- Guides one end of a clamp's moving cross pin in a slot, and takes the pin's side load.
- Datum: centre of the slot, in an anodised aluminium wall 10.5 mm thick.
- Slot: 12 mm wide, 57.5 mm long, with corner radii of 3.5 mm.
- Pin: 8 m6, hardened, square to the wall. It travels 20.25 mm either way from the datum, at 250 mm/s.
- Sideways neighbours: a swinging jaw 0.1 mm clear of the wall's inner face, and a steel cover flush on its outer face.
- Side load: up to 1,860 N. Greased, with oil mist around.
- It goes in from outside, over the pin.
- Quantity: 1,600 a year.

Aluminium sets the limit here. A plain round roller would touch the slot along a line and press over 700 MPa into it. Two flats spread the load instead.

The piece is a 15 mm round sleeve with flats 11.92 mm apart, which leaves 0.08 mm of play in the slot. Each flat is √(15² − 11.92²) = 9.1 mm long, so 1,860 N over about 10 mm of wall gives 20 MPa. At the end of travel the flats stay 0.45 mm short of the slot's round corners, and the round ends stop 1 mm short of its end.

The length of 10.2 mm leaves 0.4 mm in all between jaw and cover. The 8.04 mm bore lets the sleeve align itself on the pin.

It is turned from 100Cr6, milled flat, hardened to 60 HRC, then ground in the bore and on the flats.

The model, in CadQuery:

```python
"""Slider. The origin is the centre of one end face, not of the slot; z runs along the pin and y along the slot."""

import cadquery as cq

EDGE_BREAK = 0.3
DRIVE_BORE = 8.04
SLIDER_D, SLIDER_FLATS, SLIDER_L = 15, 11.92, 10.2
ON_BASE = (True, True, False)


def sleeve(diameter, length):
    return (
        cq.Workplane("XY")
        .circle(diameter / 2)
        .circle(DRIVE_BORE / 2)
        .extrude(length)
        .edges("%CIRCLE")
        .chamfer(EDGE_BREAK)
    )


slider = sleeve(SLIDER_D, SLIDER_L).intersect(
    cq.Workplane("XY").box(SLIDER_FLATS, 2 * SLIDER_D, SLIDER_L, centered=ON_BASE)
)

result = slider
```
